When a 105 g toy quadcopter drifts into a flat wall at 1 m/s, this part has to touch before the propeller does. There is one at each rotor, on the outer side.

All sizes in mm, from the rotor's axis and the body's joint plane.
- Blades sweep a radius of 70, at heights from 32 to 42.5.
- Wall contact can come from any direction in the outer quarter turn.
- It sits on the pod's round top, which has radius 17.6 at height 0, 12.5 at 9.1 and 9 at 11.9.
- Straight outward at radius 12.5: a post with a pilot for a 1.4 x 10 screw, its top at height 5.8, under a clearance hole in the pod.
- Two 2.2 holes at the same radius, ±31°.
- Energy of the bump: 0.053 J.
- Nothing beyond radius 105.
- Replaceable at home; 400,000 a year.

The rim runs through 89° at a radius of 91, 21 mm outside the blades. That distance is also what it may give in a bump. If it gives 10 mm, 0.053 J means a peak of about 10.6 N; the real stiffness is to be tested. Polypropylene bends and comes back, and injection moulding suits the volume.

Three spokes, 2.6 mm wide, rise from the pod to a rim about 1.7 mm thick at its foot and 1.5 mm near its top. The rim is 2.9 mm high in the middle and 4.8 mm at its ends, which hang free beyond the outer spokes. The spokes pass under the blades and the rim stays at that low level, at the price that a craft tilted more than about 40° meets the wall with its blades.

A saddle cut to the pod's own curve spreads the load over ±48°. Two pegs stop it from twisting, and a single screw holds it, with 5 mm of its length in the post.

The model, in CadQuery:

```python
"""Guard."""

import math
import cadquery as cq

SPAN = 152
REACH = SPAN / math.sqrt(2)
DRAFT = math.tan(math.radians(0.75))
HULL = [
    (6, 41.6, 10.1, 8, 4, 11.5, 4.2),
    (14, 39.6, 9.9, 8, 4.2, 11.3, 4.3),
    (22, 35.8, 9.6, 8.2, 4.6, 10.9, 4.6),
    (30, 29.4, 9, 8.2, 5.2, 10.1, 4.6),
    (36, 22.2, 8.4, 6.6, 4.6, 8.8, 4),
    (42, 15.7, 7.5, 4.8, 3.3, 7.7, 3.4),
    (50, 11, 6.6, 3.7, 2, 7, 3.1),
    (62, 8.8, 6, 3.5, 1.4, 6.5, 3),
    (76, 8.3, 6.2, 3.3, 1.2, 6.5, 3),
    (86, 9.1, 7.6, 2.6, 0.7, 6.5, 3),
    (93, 11.6, 10.3, 2, 0.2, 6.3, 3),
    (100, 15.9, 13.3, 1.7, 0, 5.8, 3),
    (REACH, 17.6, 14.5, 1.7, 0, 5.5, 3),
]
STATIONS = (6, 12.3, 18.9, 25.2, 30.8, 35.7, 40.7, 46.8, 53.5, 60.3, 67.2, 74.1, 81, 87.8, 94.3, 100.5, 107.2, 114)  # evenly spaced along the skin
LEAN = 0.07  # draft of the hull at the seam
CLEAR = 1.5
WELL_R = 1.5
SPOKE = [(12, 5.4, 11.8), (17.6, 5.4, 11.7), (25, 7.8, 11.6), (44, 9.1, 12), (60, 10.5, 13.1), (75, 12.7, 15), (88, 15, 17.2), (93, 15, 17.8)]
SPOKE_W, SPOKE_ANGLE = 2.6, 31
GUARD_R, GUARD_ANGLE, RIM_W, RIM_H = 91, 44.5, 1.8, (2.9, 4.8)
SADDLE, SADDLE_ANGLE = ((9, 13.2), (13.7, 11), (17.7, 6)), 48
GUARD_FIX_R, GUARD_PEG_ANGLE, GUARD_PEG_R, GUARD_PEG_Z, GUARD_SEAT, GUARD_PAD = 12.5, 31, 0.9, 6, 10.7, (2.3, 12.6)


def between(rows, x):
    """The row at x, on smooth curves through the rows that never overshoot them."""
    k = min(max(sum(r[0] <= x for r in rows) - 1, 0), len(rows) - 2)
    step = rows[k + 1][0] - rows[k][0]
    t, out = (x - rows[k][0]) / step, []
    for i in range(1, len(rows[0])):
        rates = [(b[i] - a[i]) / (b[0] - a[0]) for a, b in zip(rows, rows[1:])]
        slopes = [rates[0], *(2 * p * q / (p + q) if p * q > 0 else 0 for p, q in zip(rates, rates[1:])), rates[-1]]
        out.append((1 - t) ** 2 * ((1 + 2 * t) * rows[k][i] + t * step * slopes[k]) + t * t * ((3 - 2 * t) * rows[k + 1][i] + (t - 1) * step * slopes[k + 1]))
    return out


def steps(a, b, count):
    return [a + (b - a) * k / count for k in range(count + 1)]


def polar(r, angle):
    return r * math.cos(math.radians(angle)), r * math.sin(math.radians(angle))


def about_z(body, angle):
    return body.rotate((0, 0, 0), (0, 0, 1), angle)


def post(at, r, tip, root):
    """A pin of radius r at the height tip, which widens with draft toward the height root."""
    return (
        cq.Workplane("XZ")
        .polyline([(0, tip), (r, tip), (r + DRAFT * abs(root - tip), root), (0, root)])
        .close()
        .revolve(360, (0, 0, 0), (0, 1, 0))
        .translate((*at, 0))
    )


def hull_point(x, turn):
    """A point of the skin; turn runs from 0 at one seam over the crown to 180 at the other."""
    half, high, full, flank, *_ = between([*HULL, (2 * REACH - HULL[-2][0], *HULL[-2][1:])], x)
    rise = math.sin(math.radians(turn))
    return cq.Vector(x, math.copysign((half - LEAN * high * rise - flank * rise**2) * math.sqrt(1 - max(rise, 0) ** full), 90 - turn), high * rise)


def hull_section(x):
    """The section at x of the skin."""
    points = [hull_point(x, turn) for turn in steps(0, 180, 24)]
    return cq.Wire.assembleEdges([cq.Edge.makeSpline(points, parameters=steps(0, 1, 24)), cq.Edge.makeLine(points[-1], points[0])])


def pod_profile():
    """Half the profile of the pod at the rotor's axis, which is brought to the origin."""
    arm = cq.Solid.makeLoft([hull_section(x) for x in STATIONS])
    room = cq.Workplane("XY").box(REACH, 60, 30, centered=False).translate((0, -60, -5))
    return cq.Workplane(obj=arm).intersect(room).faces(">X").translate((-REACH, 0, 0)).val()


def guard_underside(reach=GUARD_R + 2):
    """All that lies under a guard, about the rotor's axis: the pod, and the sweep of the spokes."""
    pod = cq.Solid.revolve(pod_profile(), 180, cq.Vector(0, 0, 0), cq.Vector(0, 0, 1))
    rise = [(r, between(SPOKE, r)[0]) for r in (SPOKE[1][0], 21, 25, 34, 44, 60, 75, SPOKE[-2][0])]
    sweep = (
        cq.Workplane("XZ")
        .spline(rise)
        .lineTo(reach, rise[-1][1])
        .lineTo(reach, -12)
        .lineTo(0, -12)
        .lineTo(0, rise[0][1])
        .close()
        .revolve(180, (0, 0, 0), (0, 1, 0))
    )
    return cq.Workplane(obj=pod), about_z(sweep, -90)


def guard_blank():
    """A guard before its underside is cut."""
    sections = []
    for r in steps(SPOKE[0][0], GUARD_R - RIM_W / 2, 6):
        low, high = between(SPOKE, r)
        half, shoulder = SPOKE_W / 2, high - 1
        sections.append(
            cq.Workplane("YZ", origin=(r, 0, 0))
            .polyline([(half - 0.15, shoulder), (half + 0.1, low - 1.6), (-half - 0.1, low - 1.6), (0.15 - half, shoulder)])
            .threePointArc((0, high), (half - 0.15, shoulder))
            .close()
            .val()
        )
    spoke = cq.Workplane(obj=cq.Solid.makeLoft(sections))

    saddle = (
        cq.Workplane("XZ")
        .moveTo(*SADDLE[0])
        .threePointArc(SADDLE[1], SADDLE[2])
        .lineTo(SADDLE[2][0] + 0.1, 3)
        .lineTo(SADDLE[0][0] - 0.5, 3)
        .close()
        .revolve(2 * SADDLE_ANGLE, (0, 0, 0), (0, 1, 0))
    )

    sections = []
    for a in steps(-GUARD_ANGLE, GUARD_ANGLE, 8):
        low = SPOKE[-1][1]
        high = low + RIM_H[0] + (RIM_H[1] - RIM_H[0]) * (a / GUARD_ANGLE) ** 2
        shoulders = [(GUARD_R - 0.15, high - 0.6), (GUARD_R - RIM_W + 0.15, high - 0.6)]
        section = (
            cq.Workplane("XZ")
            .polyline([shoulders[0], (GUARD_R + 0.05, low - 2.2), (GUARD_R - RIM_W - 0.05, low - 2.2), shoulders[1]])
            .threePointArc((GUARD_R - RIM_W / 2, high), shoulders[0])
            .close()
        )
        sections.append(about_z(section, a).val())
    blank = cq.Workplane(obj=cq.Solid.makeLoft(sections))

    for a in (-SPOKE_ANGLE, 0, SPOKE_ANGLE):
        blank = blank.union(about_z(spoke, a))
    return (
        blank.union(about_z(saddle, -SADDLE_ANGLE))
        .union(post((GUARD_FIX_R, 0), GUARD_PAD[0], GUARD_PAD[1], 4))
        .cut(post((GUARD_FIX_R, 0), WELL_R, GUARD_SEAT, GUARD_PAD[1] + 2))
        .cut(post((GUARD_FIX_R, 0), CLEAR / 2, 2, GUARD_PAD[1]))
    )


def guard_pegs():
    """They plug into the pod."""
    return [post(polar(GUARD_FIX_R, s * GUARD_PEG_ANGLE), GUARD_PEG_R, GUARD_PEG_Z, GUARD_SEAT) for s in (1, -1)]


def make_guard():
    guard = guard_blank()
    for under in guard_underside():
        guard = guard.cut(under)
    for peg in guard_pegs():
        guard = guard.union(peg)
    return guard


result = make_guard()
```
